- A small drone holds its height by air pressure. This part shields the pressure sensor from propeller wash and from light, yet must let slow pressure changes through.
- Datum: the sensor's lid, 2.5 × 2 mm, with a tiny port in it. The board lies 1 mm below the lid.
- The underside of a shallow domed cover lies 4.4 mm above the lid's middle, and between 3.8 and 4.7 mm within a few millimetres of it.
- The part is fitted to the cover first. The cover then comes straight down over the sensor, out of sight.
- Nothing may block or foul the port, and the sensor's solder joints must carry almost no load.
- Needed: 200,000 a year.

Black open-cell foam suits this: air seeps through its pores slowly enough to smooth out gusts, and its colour keeps light off the port, where pale foam would let some through from the sides. It is die cut from sheet.

The block is 5 × 5 mm in plan, which overlaps the 2.5 × 2 mm lid by at least 1.25 mm all round. That also allows for a cover that goes on slightly off centre, since nobody can see the sensor at that moment.

It is 5 mm tall against a gap of 4.4 mm, so it always touches the lid, and soft foam squeezed by about half a millimetre hardly loads the solder. Adhesive goes on the top face only, against the cover, so none can reach the port. The corners are rounded to 1 mm.

The part in CadQuery (millimetres):

```python
"""Sensor foam."""

import cadquery as cq

FOAM_CORNER_R = 1
SENSOR_FOAM = (5, 5, 5)


def foam(width, length, thick):
    return (
        cq.Workplane("XY")
        .box(width, length, thick, centered=(True, True, False))
        .edges("|Z")
        .fillet(FOAM_CORNER_R)
    )


result = foam(*SENSOR_FOAM)
```
